One screw opens and closes both jaws of a small blade clamp, equally and in opposite directions. Positions are from the middle of the clamp, right positive.

- Jaws: tapped 1/4-28 UNF, the right one left-hand, the left one right-hand. Their outer faces travel to 33 mm from the middle.
- Clamp knob, right: Ø5 bore from 33.6 to 50.5, with an M4 set screw at 45.2. It must be adjustable by 0.6 mm either way along the screw.
- End cap, left: a Ø3.525 pin, 8 mm long, pressed into the screw's end; its Ø5.1 shoulder seats at -32.6.
- Drive: 0.5 N m by finger.
- Each jaw is pushed outward by up to 385 N, as low as 14 mm below the axis, and the screw carries that bending.
- Splashed with water and oil.
- 8,000 a year.

Bending decides the material. 385 N × 14 mm is 5.4 N m, and at the weakest section between the jaws, 5.2 mm across (13.8 mm³), that makes about 390 MPa, with 18 MPa more from the pull. I use 42CrMo4 bar, bought hardened and tempered, with a yield of at least 750 MPa, so nothing is heat treated after threading.

That section is a round relief in the middle, of 1.5 mm radius. It parts the two threads and gives the tool a run-out without a sharp corner.

On the right the shank drops to 4.98 mm to enter the knob. Its milled flat is 6 mm long and 1 mm deep, so the set screw still lands on it when the knob is shifted.

The left end has a plain 5.1 mm nose, 2 mm long, which keeps the threading tool off the lathe's centre. A 3.5 mm reamed hole, 8.8 mm deep, takes the pin. The screw is blackened and oiled.

CAD program (CadQuery, mm):

```python
"""Lead screw."""

import cadquery as cq

PLAY, END_PLAY = 0.04, 0.2
CHEEK_IN = 33
CHEEK_OUT = 39.3
THREAD = 6.35
THREAD_END, RELIEF_D, RELIEF_R = CHEEK_IN, 5.2, 1.5  # a round relief parts the two threads
NOSE_D, NOSE_L, NOSE_END = 5.1, 2, CHEEK_IN - 0.4  # a plain left end keeps the threading tool off the lathe's centre
SHANK, SHANK_END = 5, 49.5
SHANK_D = SHANK - PLAY / 2
SHANK_FLAT = 6
PILOT = 3.5
PILOT_L = 8
PILOT_MOUTH = 3.9
FLAT = 1
CLAMP_SCREW = 5.8
KNOB_X = CHEEK_OUT + END_PLAY / 2


def flat(d, at, width):
    """What is milled off a shaft on its +x side, for a set screw."""
    return cq.Workplane("XY").box(d, d, width).translate((d - FLAT, 0, at))


r, nose, shank = THREAD / 2, NOSE_D / 2, SHANK_D / 2
left = [(nose, -NOSE_END), (nose, NOSE_L - NOSE_END), (r, NOSE_L + r - nose - NOSE_END)]
right = [(r, THREAD_END - r + shank), (shank, THREAD_END), (shank, SHANK_END - 0.3), (shank - 0.3, SHANK_END)]
relief = (
    cq.Workplane("XZ")
    .moveTo(RELIEF_D / 2 + RELIEF_R, 0)
    .circle(RELIEF_R)
    .revolve(360, (0, 0, 0), (0, 1, 0))
)
screw = (
    cq.Workplane("XZ")
    .polyline([(0, -NOSE_END), *left, *right, (0, SHANK_END)])
    .close()
    .revolve(360, (0, 0, 0), (0, 1, 0))
    .cut(relief)
    .cut(flat(SHANK_D, KNOB_X + CLAMP_SCREW, SHANK_FLAT))
    .faces("<Z")
    .workplane(origin=(0, 0, 0))
    .cskHole(PILOT, PILOT_MOUTH, 60, depth=PILOT_L + 0.8)
)

result = screw
```
